- This gear passes the swivel motor's torque to the hollow input of a robot's reducer.
- Datum: the input's axis and its end shoulder, height 0.
- Input: shoulder 112 across, spigot 86 × 5 high, bore 78 kept open for cables, six M6 threads on a 99 circle.
- Driving pinion: 24 teeth, module 2, 20° pressure angle, axis 108 mm away, teeth from height -2 to 20.
- Peak torque on the gear 100 N m in both directions, about 1,050 rpm, in grease.
- Room: 276 across and 27 high above the shoulder.
- Made 400 times a year.

Centres of 108 mm and a 24-tooth pinion of module 2 leave 84 teeth, a step of 3.5. The peak tooth force is 100 / 0.084 = 1,190 N. I make the teeth 18 wide, so the pinion overlaps them by 2 mm at each side and the mesh doesn't depend on exact height.

The wheel is turned from hollow bar, since its middle is open anyway, then drilled and hobbed. 16MnCr5 is case-hardened for the flanks. The teeth are ground afterwards, and so is the 86 bore, because it alone centres them on the spigot.

Six M6 hold it without a key: at 10 kN each and a friction of 0.12 they carry 6 × 10,000 × 0.12 × 0.0495 = 356 N m. Their heads sit in a recess 124 across and 6 deep, level with the face, over a 12 mm web.

The part in CadQuery (millimetres):

```python
"""Centre wheel."""

import math
import cadquery as cq

BACKLASH = 0.025
PRESSURE_ANGLE = 20

module, teeth, width = 2, 84, 18
edge = 0.5
pcd, count, clear = 99, 6, 6.6


def polar(r, angle):
    return r * math.cos(math.radians(angle)), r * math.sin(math.radians(angle))


def flank(module, teeth, r):
    """Half the angle of an involute tooth at radius r, in degrees."""
    alpha, pitch_r = math.radians(PRESSURE_ANGLE), module * teeth / 2
    here = math.acos(min(pitch_r * math.cos(alpha) / r, 1))
    return math.degrees(module * (math.pi - BACKLASH * 2) / 4 / pitch_r + math.tan(alpha) - alpha - math.tan(here) + here)


# (radius, z) of the turned blank, with the corners broken
outline = [
    (86 - edge, 0), (86, edge), (86, width - edge), (86 - edge, width),
    (62 + edge, width), (62, width - edge), (62, 12),
    (43 + edge, 12), (43, 12 - edge), (43, edge), (43 + edge, 0),
]
blank = (
    cq.Workplane("XZ")
    .polyline(outline)
    .close()
    .revolve(360, (0, 0, 0), (0, 1, 0))
    .faces("<Z")
    .workplane(origin=(0, 0, 0))
    .polarArray(pcd / 2, 180 / count, 360, count)
    .hole(clear)
)

# The space between two teeth; a tooth stands on +x
pitch_r, step = module * teeth / 2, 360 / teeth
root = pitch_r - 1.25 * module
side = [(root, flank(module, teeth, pitch_r - 0.9 * module) + math.degrees(0.2 * module / root))]
side += [(r, flank(module, teeth, r)) for r in (pitch_r + module * f for f in (-0.9, -0.45, 0, 0.5, 1.1))]
left = [polar(r, a) for r, a in side]
right = [polar(r, step - a) for r, a in side]
space = (
    cq.Workplane("XY")
    .moveTo(*left[0])
    .spline(left[1:], includeCurrent=True)
    .lineTo(*right[-1])
    .spline(right[-2::-1], includeCurrent=True)
    .close()
    .extrude(width)
    .val()
)
spaces = cq.Workplane("XY").polarArray(0, 0, 360, teeth).eachpoint(lambda loc: space.moved(loc))

result = blank.cut(spaces)
```
